Holds an elevon servo in a drone's wing, on the inside of the 3 mm foam-board lower skin. Datum: the servo's output axis at its output face; x forward, y outboard, mm.
- Servo: case from x = −7 to 23 and y = 0 to −32. Two lugs for M2 screws at (28, −16) and (−12, −16) bear on the part from below. Lead leaves at x = 16, y = −32.
- Arm: hub 9 across, reaching to y = 8.6 with its screw.
- Skin window: 49 × 43, centred at (8, −11.5).
- A rib, 5 thick, stands at y = 53 to 58, with a slot 24.2 wide centred at x = 8, open to the skin.
- Stall: 0.5 N m, with a rod pull of up to 32 N.
- The servo is replaced from below, after the wing has been glued shut.
- 2,400 a year, one shape for both wings.

Foam board can't hold a screw, so the servo hangs on 3 mm birch plywood that spreads its load over the skin. The plate overlaps the window by 8 mm all round, which gives about 1,600 mm² of glue. The rod's 32 N is then only 0.02 MPa.

Nobody can reach a nut once the wing is shut. T-nuts are therefore pressed into two 3 mm holes from above beforehand, and the screws come from below. Their 40 mm spacing turns the stall torque into 12.5 N on each.

A tongue 24 mm wide runs outboard to y = 58, through the rib's slot. It puts the plate in its place and ties it to the rib.

The opening is 30.4 × 32.4 mm, with a bay of 12 mm for the arm's hub and a small one for the lead. All cuts are square through, so the plate is turned over for the other wing. The laser needs no tooling.

The model, in CadQuery:

```python
"""Servo plate."""

import cadquery as cq

BOARD = 5  # fuselage, ribs, fin and elevons
THICK_PLY = 3
SLOT_PLAY = 0.2
PANEL = 500
SPAN = 4 * PANEL
RIB_YS = [0, 100, -100, 290, -290, PANEL, -PANEL, 700, -700]
ELEVON_L = 700
ELEVON_Y = SPAN / 2 - ELEVON_L
LINK_Y = ELEVON_Y + ELEVON_L / 2
SERVO_W = 30
SERVO_L = 32
SERVO_OFFSET = 8
SERVO_LUGS = [(SERVO_OFFSET + side * 20, -SERVO_L / 2) for side in (1, -1)]
ARM_T = 2
ARM_HUB = 4.5
SERVO_Y = LINK_Y - ARM_HUB - ARM_T / 2  # the case's output face
SERVO_WINDOW, SERVO_WINDOW_AT, SERVO_PLATE_LAP = (49, 43), (SERVO_OFFSET, -11.5), 8  # from the output face
SERVO_TONGUE, SERVO_RIB_Y = 24, max(RIB_YS)
T_NUT_D, SERVO_LEAD_X = 3, 16

plate = (
    cq.Workplane("XY")
    .center(*SERVO_WINDOW_AT)
    .rect(*(size + 2 * SERVO_PLATE_LAP for size in SERVO_WINDOW))
    .extrude(THICK_PLY)
    .edges("|Z")
    .fillet(12)
)
tongue = (
    cq.Workplane("XY")
    .center(SERVO_OFFSET, 0)
    .box(SERVO_TONGUE, SERVO_RIB_Y + BOARD / 2 - SERVO_Y, THICK_PLY, centered=(True, False, False))
)
servo = (
    cq.Workplane("XY")
    .center(SERVO_OFFSET, -SERVO_L / 2)
    .rect(SERVO_W + 2 * SLOT_PLAY, SERVO_L + 2 * SLOT_PLAY)
    .extrude(THICK_PLY)
)
hub = cq.Workplane("XY").rect(12, 20).extrude(THICK_PLY)  # for the arm's hub
lead = cq.Workplane("XY").center(SERVO_LEAD_X, -SERVO_L).rect(8, 12).extrude(THICK_PLY)  # for the lead
lugs = cq.Workplane("XY").pushPoints(SERVO_LUGS).circle(T_NUT_D / 2).extrude(THICK_PLY)

result = plate.union(tongue).cut(servo).cut(hub).cut(lead).cut(lugs)
```
